A 95 g battery pack has to sit quietly in the middle of a round plastic tube while its owner knocks the thing about. The pack is 37 x 19 mm in section with fully rounded short sides. The tube tapers: its bore is 50.7 to 50.9 mm at the front support and 51.8 to 52.0 mm at the rear one. One part should serve both places, so 2,000 a year.

Leads run along the tube above and below the pack's flat sides. At the rear support each lead also has a connector, 10 mm wide and 6 mm high, lying between 13 and 19 mm from the tube's axis. Each lead is already fixed at one end and carries its half of the connector at the other when the supports go in, so it can't easily be threaded through a closed hole, and it must be able to slide lengthwise afterwards.

Soft foam suits this, because one size can then fit two bores and grip the pack without fasteners. The part is flat, so a steel-rule die cuts it from 8 mm sheet in one stroke.

The disc is 52.7 mm across, which leaves 0.7 mm of squeeze in the widest bore and 2 mm in the narrowest. The opening for the pack is 36 x 18 mm, 1 mm under the pack each way.

Two pockets of 9 x 5 mm, above and below, pinch the connectors by 0.5 mm a side. Each opens to the rim through a 5 mm throat: a lead is laid in from outside, and the connector can't slip out sideways without spreading the foam. Between pocket and pack 4.5 mm of foam remains, so the ring holds together although its rim is cut twice.

The model, in build123d:

```python
"""Foam ring. Squeezed between battery and socket. The pockets for the leads and their plugs open to its rim, so a lead is laid in from the side and slides through."""

import math
from build123d import *

SOCKET_BORE = 52.7
PACK = (68, 37, 19)
FOAM_T = 8
INLINE_Z = (13, 19)
INLINE_HALF = 5
THROAT = 5


def polar(r, angle):
    return r * math.cos(math.radians(angle)), r * math.sin(math.radians(angle))


def swung(p, angle, about=(0, 0)):
    """The point p of a frame that stands at about, turned by angle."""
    c, s = polar(1, angle)
    return about[0] + c * p[0] - s * p[1], about[1] + s * p[0] + c * p[1]


def heading(a, b):
    return math.degrees(math.atan2(b[1] - a[1], b[0] - a[0]))


def wrapped(circles, grow=0.0):
    """The face inside a band drawn anticlockwise round circles (x, y, r); a negative r is a hollow."""
    circles, runs, edges = [(x, y, r + grow) for x, y, r in circles], [], []
    for a, b in zip(circles, circles[1:] + circles[:1]):
        way = heading(a, b) - 90 + math.degrees(math.asin((a[2] - b[2]) / math.dist(a[:2], b[:2])))
        runs.append((way, swung((a[2], 0), way, a), swung((b[2], 0), way, b)))
    for k, (c, (way, start, end)) in enumerate(zip(circles, runs)):
        before, _, arrival = runs[k - 1]
        turn = (way - before) % 360 if c[2] > 0 else -((before - way) % 360)
        edges += [Edge.make_three_point_arc(arrival, swung((c[2], 0), before + turn / 2, c), start), Edge.make_line(start, end)]
    return Face(Wire(edges))


def outline(corners):
    """The face inside corners (x, y), or (x, y, r) where the corner is rounded."""
    stops, edges = [], []
    for k, (x, y, *r) in enumerate(corners):
        p = Vector(x, y)
        u, v = ((Vector(*corners[i % len(corners)][:2]) - p).normalized() for i in (k - 1, k + 1))
        half = math.radians(u.get_angle(v)) / 2
        reach = r[0] / math.tan(half) if r else 0
        stops.append((p + u * reach, p + v * reach))
        if reach:
            edges.append(Edge.make_three_point_arc(stops[-1][0], p + (u + v).normalized() * (r[0] / math.sin(half) - r[0]), stops[-1][1]))
    face = Face(Wire(edges + [Edge.make_line(stops[k - 1][1], stop[0]) for k, stop in enumerate(stops)]))
    return face if face.normal_at().Z > 0 else -face


def oblong(x0, x1, y0, y1, r=0):
    return outline([(x0, y0, r), (x1, y0, r), (x1, y1, r), (x0, y1, r)])


def disc(x, y, r):
    return Pos(x, y) * Face(Wire.make_circle(r))


def upright(face, z0, z1, mode=Mode.ADD):
    """Extrudes a plan (x, y) from z0 to z1."""
    return extrude(Plane.XY.offset(z0) * face, abs(z1 - z0), dir=(0, 0, z1 - z0), mode=mode)


def pack_outline(grow=0.0):
    return wrapped([(s * (PACK[1] - PACK[2]) / 2, 0, PACK[2] / 2 + grow) for s in (-1, 1)])


with BuildPart() as ring:
    upright(disc(0, 0, SOCKET_BORE / 2), 0, FOAM_T)
    upright(pack_outline(-0.5), 0, FOAM_T, Mode.SUBTRACT)
    for turn in (0, 180):
        pocket = oblong(0.5 - INLINE_HALF, INLINE_HALF - 0.5, INLINE_Z[0] + 0.5, INLINE_Z[1] - 0.5, 1) + oblong(-THROAT / 2, THROAT / 2, INLINE_Z[0] + 1, SOCKET_BORE)
        upright(Rot(0, 0, turn) * pocket, 0, FOAM_T, Mode.SUBTRACT)

result = ring.part
```
